A vacuum oven has a service bay beside its chamber. This part closes the bay at the rear and holds the connections there.

Positions are (in from the cabinet's outer side, up from its underside), in mm.

1. It fills the rear from the side skin, 1.5 thick, to 163, just short of the neighbouring flanges of roof and base at 164.5 and 165, and from the underside to the roof skin at 672.5. It is welded to both skins, to the base and to the partition between bay and chamber.
2. Two vacuum ports with M24 threads pass at (64, 555) and (64, 471).
3. A breaker bezel snaps into an opening of 41 × 50 at (76, 88); its catches grip 1.5.
4. An M16 cord gland sits at (32, 87).
5. A removable cover overlaps the inner edge. Its M4 screws need threads at 136 in, 23 to 651 up in five equal steps, and at (149, 11) and (149, 663).
6. Up to 30 m³/h of warm air leaves between ports and breaker. A 12 mm finger must not enter.
7. We build 600 a year.

The bezel's catches settle the thickness: 1.5 mm. A flat DC01 sheet, laser cut, welded in and then powder coated with the cabinet, does the whole job, 161.5 wide and 672.5 high. Its upper outer corner is rounded by 1.5.

For the air there are 18 slots of 50 × 6 at a pitch of 14. Together they open 18 × 292 mm² = 53 cm², so 30 m³/h leaves at 30 / 3,600 / 0.0053 = 1.6 m/s. A slot 6 wide stops a 12 mm finger, and 8 mm of metal stays between slots. The row runs from 170 to 414 up, clear of the lower port and the breaker.

The port holes are 24.5 and the gland's is 16.4, so the threads pass with little play.

A sheet of 1.5 mm would give an M4 screw only two turns of thread. The eight cover screws therefore get 5.4 mm holes for clinch nuts, which also stay in place when the cover is off.

CAD program (FreeCAD, mm):

```python
"""Bay rear panel, placed as in the cabinet.

x runs from the cabinet's far side to its outer side at x = 819, and z runs up from the floor, with the underside at z = 82.
So the brief's positions are (819 - x, z - 82). The panel's outer face is y = 0, and y runs into the cabinet.
"""

import FreeCAD as App
import Part
from FreeCAD import Vector

BOTH = (-1, 1)
CLINCH_HOLE = 5.4
WIDTH = 819
HEIGHT = 674
BOTTOM = 82  # the castors' height
TOP = BOTTOM + HEIGHT
MID_Z = BOTTOM + HEIGHT / 2
SHEET = 1.5
FLANGE = 22
AXIS_X = 339
REAR_EDGE = 2 * AXIS_X - FLANGE  # where the bay's rear panel begins
COVER_X, COVER_W, COVER_H = 347, 690, 670
COVER_EDGE, COVER_ROW, COVER_COLUMN, COVER_SCREWS_A_SIDE = 9, 646, 628, 6
COVER_STEPS = [k / (COVER_SCREWS_A_SIDE - 1) - 0.5 for k in range(COVER_SCREWS_A_SIDE)]
COVER_SCREWS = [p for s in BOTH for f in COVER_STEPS for p in ((COVER_X + f * COVER_ROW, MID_Z + s * (COVER_H / 2 - COVER_EDGE)), (COVER_X + s * (COVER_W / 2 - COVER_EDGE), MID_Z + f * COVER_COLUMN))]
BAY_NUTS = [(x, z) for x, z in COVER_SCREWS if x > REAR_EDGE]
PORT_X, PORT_ZS = 755, (637, 553)  # vacuum, vent
SLOT_L, SLOT_W, SLOT_PITCH, SLOTS, SLOT_Z = 50, 6, 14, 18, 374
BREAKER_AT, BEZEL_CUT = (743, 170), (41, 50)
GLAND_AT = (787, 169)
GLAND_THREAD = 16
PORT_THREAD = 24


def rounds(d, at):
    """Cylinders that stand square on the panel, as deep as the sheet."""
    return [Part.makeCylinder(d / 2, SHEET, Vector(x, 0, z), Vector(0, 1, 0)) for x, z in at]


def slot(x, z):
    """A slot along x, as deep as the sheet, centred at x, z."""
    r = SLOT_W / 2
    h = SLOT_L / 2 - r
    a, b = Vector(x - h, 0, z - r), Vector(x + h, 0, z - r)
    c, d = Vector(x + h, 0, z + r), Vector(x - h, 0, z + r)
    outline = Part.Wire([
        Part.LineSegment(a, b).toShape(),
        Part.Arc(b, Vector(x + h + r, 0, z), c).toShape(),
        Part.LineSegment(c, d).toShape(),
        Part.Arc(d, Vector(x - h - r, 0, z), a).toShape(),
    ])
    return Part.Face(outline).extrude(Vector(0, SHEET, 0))


rear = Part.makeBox(WIDTH - SHEET - REAR_EDGE, SHEET, HEIGHT - SHEET, Vector(REAR_EDGE, 0, BOTTOM))
corner = Vector(WIDTH - SHEET, SHEET / 2, TOP - SHEET)
rear = rear.makeFillet(SHEET, [e for e in rear.Edges if e.CenterOfMass.distanceToPoint(corner) < 0.01])

cuts = [slot(PORT_X, SLOT_Z + (k - (SLOTS - 1) / 2) * SLOT_PITCH) for k in range(SLOTS)]
cuts += rounds(PORT_THREAD + 0.5, [(PORT_X, z) for z in PORT_ZS])
cuts.append(Part.makeBox(BEZEL_CUT[0], SHEET, BEZEL_CUT[1], Vector(BREAKER_AT[0] - BEZEL_CUT[0] / 2, 0, BREAKER_AT[1] - BEZEL_CUT[1] / 2)))
cuts += rounds(GLAND_THREAD + 0.4, [GLAND_AT])
cuts += rounds(CLINCH_HOLE, BAY_NUTS)

result = rear.cut(cuts)
Part.show(result)
```
